To open or close a pump head, the user swings this lever through 190° and so turns a camshaft. Distances run from the camshaft's axis: the shaft is 9.96 mm thick and has a cross hole, threaded M5 up to 2.5 mm on the lever's side and 6 mm wide from there out; a plastic knob covers the stretch from 46 to 66 mm. At both ends of its swing the lever comes to rest on a shoulder 36 mm out, in a slot 6.4 mm wide. The hand pushes at 56 mm, with about 5 N in normal use and 10 N at most, though someone may force it with 40 N. It is wiped with 70% ethanol, and 3,000 are made a year.

The lever is a plain rod with a thread at one end, so it is turned from 6 mm bar. 303 cuts well and stands ethanol. The bar keeps its full thickness over most of the length, which suits the 6.4 mm slot.

The rod is 67 mm long. It starts 4 mm behind the camshaft's axis, so the tip stays inside the shaft, and ends 63 mm out, which gives the knob 17 mm to hold on to.

The M5 thread is 5 mm long. A neck of 3.9 mm follows it, 1.5 mm long, so the thread can run out and the rod's shoulder seats firmly in the cross hole.

That neck is the weakest place. At 10 N it sees 10 × 53.5 / 5.8 = 92 MPa, which is safe. At the ends of the swing the shoulders take a forced push, and the full rod sees only 40 × 20 / 21.2 = 38 MPa. But if the camshaft sticks midway, 40 N would put about 370 MPa on the neck. The 2.5 mm of full rod inside the camshaft's hole takes some of that load, but I don't count on it. Annealed 303 may yield at about 190 MPa, half of what the neck would see, and a forced lever could bend there. So the bar is ordered cold-drawn, with a yield strength of at least 500 MPa, about 1.35 times what the neck would see.

The part in CadQuery (millimetres):

```python
"""Lever, standing along z: its threaded tip is at z = 0, the camshaft's axis at z = 4."""

import cadquery as cq

LEVER_D = 6  # cold-drawn 303 bar, yield strength at least 500 MPa
LEVER_L = 67
LEVER_THREAD, LEVER_NECK, LEVER_SHOULDER = 5, (3.9, 1.5), 6.5

lever = (
    cq.Workplane("XY")
    .circle(LEVER_THREAD / 2)
    .extrude(LEVER_SHOULDER - LEVER_NECK[1])  # M5
    .faces(">Z")
    .workplane()
    .circle(LEVER_NECK[0] / 2)
    .extrude(LEVER_NECK[1])
    .faces(">Z")
    .workplane()
    .circle(LEVER_D / 2)
    .extrude(LEVER_L - LEVER_SHOULDER)  # knurled under the knob
    .faces("<Z or >Z")
    .edges()
    .chamfer(0.5)
)

result = lever
```
